Padlocking a switch at OFF works through a lever hidden in the handle's arm. Lifted out of the arm's front, it pushes a lock bolt inward and offers holes for two padlocks with 4 to 6 mm shackles. With a padlock in, it must not go back far enough to unlock.

Datum is its pivot, a 4 mm pin across the arm; "out" means away from the handle's shaft. The arm's front wall has a slot 3.6 mm wide from 9 to 57 mm out, and its face there lies 12 to 13.5 mm forward of the pivot. The wall is 3.5 mm thick.

The bolt's 12 mm head is centred 32 mm inward, with its face 9.4 mm behind the pivot. Above it the sloping inside of the wall leaves 9.5 mm. The bolt must travel 6 mm before it enters the part that it locks, and at full lift should go at least 4 mm further. A light spring pushes it back with up to 9 N.

No switching force reaches the lever. It is used indoors with bare fingers. We build 2,000 switches a year, each with one.

Lever, bolt and padlock holes all work in one plane, and the slot is 3.6 mm wide. The hasp is therefore a flat piece of 3 mm S235, laser cut and zinc plated. The bolt spring's 9 N asks nothing more of the steel.

It turns on a 4.4 mm hole. The inner end is a round tail of 4.7 mm radius that just fills the space between bolt head and front wall, so the spring holds the closed hasp without rattle. 

At 20° of lift the tail has pushed the bolt 10.7 mm, so 4.7 mm of it is in the driver. There the hasp's straight front edge, 6 mm from the pivot, meets the inner end of the slot and stops.

The two 6.6 mm holes are placed so that at this lift both stand just clear of the arm's face, and a 6 mm shackle passes through. A 4 mm shackle lets the hasp sink back until only about 2.4 mm of the bolt is in the driver; that hold is to be tested. Between them 4 mm of steel remains. Closed, the outer part stands about 1 mm proud of the arm, where a fingernail can catch it. Square corners and edges left as the laser cuts them would be sharp to bare fingers. Both corners of the outer end are therefore rounded to 1 mm, as the lower one too comes out of the slot at full lift, and all edges of the two flat faces are broken by 0.3 mm, ahead of the plating. That leaves about 0.7 mm of upright side for the nail.

The model, in CadQuery:

```python
"""Hasp, drawn flat.

X runs along the arm from the shaft's axis, and out is -X. Y is the height above the switch's cover, and forward is +Y.
The pivot is at (-50, 52.5).
"""

from math import acos, atan2, cos, hypot, pi, sin, tan
import cadquery as cq

PLAY = 0.4
LOCK_R = 18
KINK = 60
NECK = 130
KNOB = 143
REACH = 165
ARM_FRONT = ((0, 52), (KINK, 66), (NECK, 64), (KNOB, 71), (REACH, 70))
DIP, CREST = ARM_FRONT[0][1], ARM_FRONT[1][1]
HANDLE_WALL = 3.5
HASP_T = 3
HASP_GRIP = -75
HASP_END = -106
HASP_TOP = 66.5
HASP_PIN = 4
HASP_PIVOT = (-50, 52.5)
HASP_EYE = 6
HASP_TAIL = 4.7
HASP_CORNER = 1  # radius of the outer end's corners, for bare fingers
HASP_BREAK = 0.3  # on all edges of both faces, before plating
SHACKLES, SHACKLE_HOLE = ((-89, 55.7), (-99, 52.1)), 6.6  # for shackles of 4 to 6
RAMP = atan2(CREST - DIP, KINK)
TAIL_Z = DIP + LOCK_R * tan(RAMP) - (HANDLE_WALL + HASP_TAIL) / cos(RAMP)

y, z = HASP_PIVOT


def eye(angle):
    """Point on the rim of the eye."""
    return y + HASP_EYE * cos(angle), z + HASP_EYE * sin(angle)


def tail(angle):
    """Point on the rim of the tail."""
    return -LOCK_R + HASP_TAIL * cos(angle), TAIL_Z + HASP_TAIL * sin(angle)


# the tail's flanks are tangent to both the eye and the tail
run, rise = -LOCK_R - y, TAIL_Z - z
lean = atan2(rise, run)
spread = acos((HASP_EYE - HASP_TAIL) / hypot(run, rise))
upper, lower = lean + spread, lean - spread

tail_arm = (
    cq.Workplane("XY")
    .moveTo(y, z)
    .lineTo(y, z + HASP_EYE)
    .threePointArc(eye((pi / 2 + upper) / 2), eye(upper))
    .lineTo(*tail(upper))
    .threePointArc(tail(lean), tail(lower))
    .lineTo(*eye(lower))
    .close()
    .extrude(HASP_T)
)

hasp = (
    cq.Workplane("XY")
    .polyline([
        (y, z - HASP_EYE),
        (y, z + HASP_EYE),
        (HASP_GRIP + 9, z + HASP_EYE),
        (HASP_GRIP, HASP_TOP),
        (HASP_END, HASP_TOP - 0.5),
        (HASP_END, z - HASP_EYE - 1),
    ])
    .close()
    .extrude(HASP_T)
    .faces("<X").edges("|Z").fillet(HASP_CORNER)
    .union(tail_arm)
)

pin_hole = (
    cq.Workplane("XY")
    .pushPoints([HASP_PIVOT])
    .circle((HASP_PIN + PLAY) / 2)
    .extrude(HASP_T)
)
shackle_holes = (
    cq.Workplane("XY")
    .pushPoints(SHACKLES)
    .circle(SHACKLE_HOLE / 2)
    .extrude(HASP_T)
)

result = hasp.cut(pin_hole).cut(shackle_holes).faces("|Z").edges().chamfer(HASP_BREAK)
```
